- Carries cooling water round the aluminium base of a vacuum pump and takes up its heat.
- Water: plant supply of varying quality, 3 bar, 15 to 25 °C, up to 3 L/min. No passage under 5 mm, or scale will block it.
- Room: a groove in the base's upper face, which may lie anywhere between the vacuum seal's spigot, 330 mm in diameter, and a ring of screw holes whose inner edges touch a 354 mm circle.
- Ends: two connection blocks with 6.5 mm passages, centred 171 mm from the pump axis. Their sockets are 4 mm deep and start at -15° and 319°; the tube runs the long way between them.
- 1,500 a year. Water must never reach the vacuum, and the base cannot be opened here for repair.

Water of uncertain quality would attack channels cut straight into aluminium. A separate stainless tube keeps it off the base, and one unbroken length has no joint between the two blocks.

The tube is 8 mm outside with a 1 mm wall, which leaves a 6 mm bore, 1 mm over the limit for scale. The band between spigot and screw holes is 12 mm wide, so 2 mm stays on each side for play and the groove's walls.

It is rolled into a hoop of 171 mm mean radius over 334°. Each end runs on straight for 4 mm, to enter its socket squarely. The length is about 1,005 mm.

At 3 L/min the water moves at 50 cm³/s / 0.283 cm² = 1.8 m/s. It loses about 0.031 x 1,005 / 6 x 1.56 kPa = 8 kPa, little of the 3 bar supplied. Pressure hardly loads the wall: 0.3 x 3 / 1 = 0.9 MPa.

CAD program (OpenSCAD, mm):

```openscad
// Cooling tube. Its hoop is drawn from 0° to 334°; turned by LOOP_FROM about the pump axis, it meets the sockets at -15° and 319°.

$fn = 96;

// cooling tube in the base
LOOP_R = 171;
LOOP_D = 8;
LOOP_FROM = -15;
LOOP_TO = 319;
SOCKET_L = 4;

eps = 0.01;

module section() {
    difference() {
        circle(d = LOOP_D);
        circle(r = LOOP_D / 2 - 1);
    }
}

// straight end of the tube, from y = 0 towards -y
module socket() {
    translate([LOOP_R, eps, 0])
        rotate([90, 0, 0])
            linear_extrude(SOCKET_L + eps)
                section();
}

module tube() {
    hoop = LOOP_TO - LOOP_FROM;

    rotate_extrude(angle = hoop, $fn = 360)
        translate([LOOP_R, 0])
            section($fn = 96);
    socket();
    rotate([0, 0, hoop])
        mirror([0, 1, 0])
            socket();
}

tube();
```
